- One of four landing feet of a small indoor drone, directly under a motor; 400 a year.
- Datum: flat underside of the frame, on the motor's axis.
- The frame is 2 mm thick here and 14 mm round, with a 4 mm centre hole and four clearance holes on a 9 mm circle.
- The motor's own M2 x 6 socket-head screws come from below through foot and frame. Heads are 3.8 mm across. The motor's threads are 2.4 mm deep, and a longer reach would damage its windings.
- The battery strap hangs 16.5 mm below the datum and needs at least 3 mm above the floor.
- Worst landing: 20 N straight up on this foot alone.

The strap hangs at 16.5 mm and wants 3 more, so the foot is 20 mm long and leaves 3.5.

It shares the motor's screws, which saves fasteners but fixes the flange. At 1.7 mm, a 6 mm screw would enter the motor by 6 - 1.7 - 2 = 2.3 mm, just short of its 2.4 mm limit. That 0.1 mm is too little: the flange can print 0.3 mm thin and a screw can be 0.24 mm long, which makes 2.84 mm, or 0.44 too deep. The flange is therefore 2.2 mm thick; the screw enters by 1.8 mm, and by 2.34 at worst. With a thick flange and a short screw it still enters by 1.26 mm, three turns of its thread. A pilot 3.6 mm across drops into the frame's centre hole and places the foot.

The screw heads sit close to the axis, where the leg itself wants to be. Four flutes of 4.4 mm therefore run down its length, so heads and key pass and a cross-shaped leg remains. It tapers to a flat tip 3.2 mm across, where 20 N gives 20/8 = 2.5 MPa.

Powder printing in PA12 makes the flutes without a tool. The foot is printed lying down, so that the layers run along the leg rather than across it.

CAD program (FreeCAD, mm):

```python
"""Foot. Hangs from z = 0 under a motor; the flutes give the key its way to the motor's screws."""

import FreeCAD as App
import Part
from FreeCAD import Vector

PLATE_Z = 20
FIT = 0.2  # play a side of the pilot in the frame's centre hole
M2_PRINTED = 2.4
M2_ROOM = 4.4
MOTOR_PAD_D = 14
MOTOR_PCD = 9
MOTOR_RELIEF = 4
FOOT_FLANGE_T = 2.2  # keeps the M2 x 6 screws off the motor's windings, even if it prints 0.3 thin
FOOT_PROFILE = [(6, FOOT_FLANGE_T), (4.8, 6), (3.8, 12), (2.8, PLATE_Z - 1.6), (1.6, PLATE_Z)]  # radius, depth under the plate
Z_AXIS = Vector(0, 0, 1)


def motor_holes(diameter, depth):
    """Cylinders down from z = 0 at the motor's four screws."""
    hole = Part.makeCylinder(diameter / 2, depth, Vector(MOTOR_PCD / 2, 0, -depth))
    return [hole.rotated(Vector(), Z_AXIS, 45 + 90 * k) for k in range(4)]


cones = [
    Part.makeCone(r_low, r_high, low - high, Vector(0, 0, -low))
    for (r_high, high), (r_low, low) in zip(FOOT_PROFILE, FOOT_PROFILE[1:])
]
foot = cones[0].multiFuse(cones[1:])
foot = foot.rotated(Vector(), Z_AXIS, 45)  # the cones' seams fall in a flute
foot = foot.cut(motor_holes(M2_ROOM, PLATE_Z))

flange = Part.makeCylinder(MOTOR_PAD_D / 2, FOOT_FLANGE_T, Vector(0, 0, -FOOT_FLANGE_T))
foot = foot.fuse(flange).cut(motor_holes(M2_PRINTED, FOOT_FLANGE_T))
foot = foot.fuse(Part.makeCylinder(MOTOR_RELIEF / 2 - FIT, 1.2))  # pilot
foot = foot.removeSplitter()
foot = foot.makeChamfer(0.3, [e for e in foot.Edges if e.CenterOfMass.z > 1.1])

result = foot
Part.show(result)
```
